The rollers of a crossed roller bearing go in through a radial hole in its outer ring. This piece closes that hole and completes the track. Radii count from the bearing's axis.

- Hole: 6 mm from the 18 mm track shoulder outward, then 8 mm from radius 22.9 to the outside at 27.5. From radius 22.2 a cone opens the 6 mm bore to 6.8 mm at the step. Nothing may stand out.
- Rollers of 4 × 3.8 mm, crossed, run on a 17.5 mm radius and must pass smoothly.
- Two rollers together push outward with up to 2 kN.
- A hardened 2 mm pin, parallel to the bearing's axis at radius 24.5, locks the piece.
- Grease must stay in; an O-ring of 4.5 × 1 mm is available, to seal in the 6 mm bore.
- It is fitted, taken out and refitted at the same angle, with access only from outside.
- 4,000 a year.

Rollers run on this piece as on the rest of the track, so it is the same kind of steel, 100Cr6, hardened through. It is turned from bar and its V is roughed on the mill. The V is then ground with the plug pinned in the ring, which makes the two flush.

The shank is 5.995 mm, ground to the hole. A 7.94 mm head stops on the step at radius 22.9 and sets the depth. The cross hole for the pin goes through the head, outboard of the O-ring. In double shear the pin sees 2,000/6.28 = 320 MPa.

The O-ring groove is 4.5 mm across and 1.3 mm wide, inboard of the pin, and gives 25% squeeze. On the outer end a 0.8 mm slot lies in line with the V, so a tool can set the angle. The slot looks the same after half a turn, but the cross hole is countersunk at one end only: that end goes back toward the same side of the ring as when the V was ground. An M2.5 thread takes the rod that draws the plug out.

CAD program (CadQuery, mm):

```python
"""Loading plug. Closes and seals the loading hole, and is that part of the track. z = 0 is its outer end, at radius 27.2, and z counts inward; the bearing's axis runs along Y."""

from math import radians, sqrt, tan
import cadquery as cq

BOLT_PCD = 49
EDGE = 0.3
BREAK = 0.15
FIT = 0.005  # off the diameter of the plug's shank
M25_PLUG = (2.5, 0.45, 2, 2.7)  # takes the rod that sets and draws the plug
DRILL_POINT = 118
SEAT_R = 0.3  # fillet where the shank meets the head
TRACK_PCD = 35
ROLLER_D = 4
TRACK_PLAY = 0.01  # taken up to a light preload by the gauge of the rollers
TRACK_HALF = (ROLLER_D + TRACK_PLAY) / sqrt(2)  # half the diagonal of the square channel
TRACK_BORE = 36
UNDERCUT_W, UNDERCUT = 0.8, 0.1  # grinding relief at the root of each V
PLUG_D = 6
PLUG_END_R = 27.2
PLUG_L = PLUG_END_R - TRACK_BORE / 2
PLUG_HEAD_D, PLUG_HEAD_PLAY, PLUG_SEAT_R = 8, 0.06, 22.9  # the pin crosses only this wide bore, so the O-ring passes it untouched
PLUG_HEAD_L = PLUG_END_R - PLUG_SEAT_R
PLUG_SLOT_W, PLUG_SLOT = 0.8, 0.5  # in line with the V: the setting rod clocks the plug by it
PLUG_GLAND_D, PLUG_GLAND_W, PLUG_GLAND_R = 4.5, 1.3, 21.5  # O-ring 4.5 x 1, squeezed 25%, inboard of the pin
PLUG_PIN_D = 2


def point_length(d):
    return d / 2 / tan(radians(DRILL_POINT / 2))


def tapped_hole(d, pitch, depth, drilled):
    """A countersunk blind hole up from z = 0, which goes on at its core size."""
    core = d - pitch
    return (
        cq.Workplane("XZ")
        .polyline([
            (0, 0),
            (d / 2 + BREAK, 0),
            (d / 2, BREAK),
            (d / 2, depth),
            (core / 2, depth),
            (core / 2, drilled),
            (0, drilled + point_length(core)),
        ])
        .close()
        .revolve(360, (0, 0, 0), (0, 1, 0))
    )


def track_outline():
    """The outer V of the roller track with its relief, as (radius, height from the rollers' plane)."""
    mid, w = TRACK_PCD / 2, UNDERCUT_W / 2
    half = [(mid, TRACK_HALF), (mid + TRACK_HALF - w, w), (mid + TRACK_HALF + UNDERCUT, w)]
    return half + [(r, -z) for r, z in reversed(half)]


head_r, shank_r = (PLUG_HEAD_D - PLUG_HEAD_PLAY) / 2, (PLUG_D - FIT) / 2
gland_z = PLUG_END_R - PLUG_GLAND_R

# head, shank and O-ring gland
part = (
    cq.Workplane("XZ")
    .moveTo(0, 0)
    .lineTo(head_r - EDGE, 0)
    .lineTo(head_r, EDGE)
    .lineTo(head_r, PLUG_HEAD_L - BREAK)
    .lineTo(head_r - BREAK, PLUG_HEAD_L)
    .lineTo(shank_r + SEAT_R, PLUG_HEAD_L)
    .tangentArcPoint((shank_r, PLUG_HEAD_L + SEAT_R), relative=False)
    .lineTo(shank_r, gland_z - PLUG_GLAND_W / 2)
    .lineTo(PLUG_GLAND_D / 2, gland_z - PLUG_GLAND_W / 2)
    .lineTo(PLUG_GLAND_D / 2, gland_z + PLUG_GLAND_W / 2)
    .lineTo(shank_r, gland_z + PLUG_GLAND_W / 2)
    .lineTo(shank_r, PLUG_L - BREAK)
    .lineTo(shank_r - BREAK, PLUG_L)
    .lineTo(0, PLUG_L)
    .close()
    .revolve(360, (0, 0, 0), (0, 1, 0))
)

track = (
    cq.Workplane("XY", origin=(0, 0, PLUG_END_R))
    .polyline(track_outline())
    .close()
    .revolve(360, (0, 0, 0), (0, 1, 0))
)
slot = cq.Workplane("XY").box(PLUG_HEAD_D, PLUG_SLOT_W, PLUG_SLOT, centered=(True, True, False))
part = part.cut(track).cut(tapped_hole(*M25_PLUG)).cut(slot)

# cross hole for the pin
part = part.copyWorkplane(
    cq.Workplane("ZX", origin=(0, head_r, PLUG_END_R - BOLT_PCD / 2))
).cskHole(PLUG_PIN_D, PLUG_PIN_D + 2 * EDGE, 90)

result = part
```
